An underwater lamp has a glass window, 32 mm in diameter, that lies flush in the lamp's front face on an O-ring. A bezel must hold it there against the ring's push, about 150 N, and leave the light from a 24 mm reflector free. At depth the sea presses the glass inward and unloads the bezel. Around the lamp's axis the front face is 42 mm in diameter, with four M2.5 threads at a radius of 18.5 mm, at 45 degrees to the vertical. The nearest neighbour stands 25 mm from the axis. It is used in sea water, and 200 are needed a year.

A flat ring is enough, because the window is flush with the face around it. The bore is 29 mm, which holds 1.5 mm of the glass all round and stays clear of the 24 mm reflector.

The O-ring's 150 N bends the ring between its screws. Each 26 mm span carries about 37 N, which gives some 13 MPa in a section 6 mm wide and 3 mm thick. Sheet of 3 mm 6061 is therefore ample.

The outside is 41 mm in diameter. That alone would leave 0.55 mm of metal outside the 2.9 mm screw holes, so ears of 3.4 mm radius raise it to almost 2 mm. They reach 21.9 mm from the axis, inside the room allowed. The outline is cut by laser. The holes are narrower than the sheet is thick, so they are drilled. Tumbling takes off the sharp edges before anodising.

The part in build123d (millimetres):

```python
"""Lamp bezel."""

import math
from build123d import *

BEZEL_D, BEZEL, BEZEL_BORE, BEZEL_SCREW_R, BEZEL_EAR = 41, 3, 29, 18.5, 3.4
CLEAR = {2.5: 2.9, 3: 3.4, 4: 4.5, 5: 5.5, 6: 6.6}


def polar(r, degrees):
    return r * math.cos(math.radians(degrees)), r * math.sin(math.radians(degrees))


BEZEL_SCREWS = [polar(BEZEL_SCREW_R, a) for a in (45, 135, 225, 315)]


def bezel_outline():
    with BuildSketch() as outline:
        Circle(BEZEL_D / 2)
        with Locations(*BEZEL_SCREWS):
            Circle(BEZEL_EAR)
        fillet([v for v in outline.vertices() if abs(math.hypot(v.X, v.Y) - BEZEL_D / 2) < 0.01 and abs(v.Y) > 1], 3.5)
        Circle(BEZEL_BORE / 2, mode=Mode.SUBTRACT)
    return outline.sketch


with BuildPart() as bezel:
    extrude(bezel_outline(), BEZEL, dir=(0, 0, 1))
    with Locations(*BEZEL_SCREWS):
        Hole(CLEAR[2.5] / 2)

result = bezel.part
```
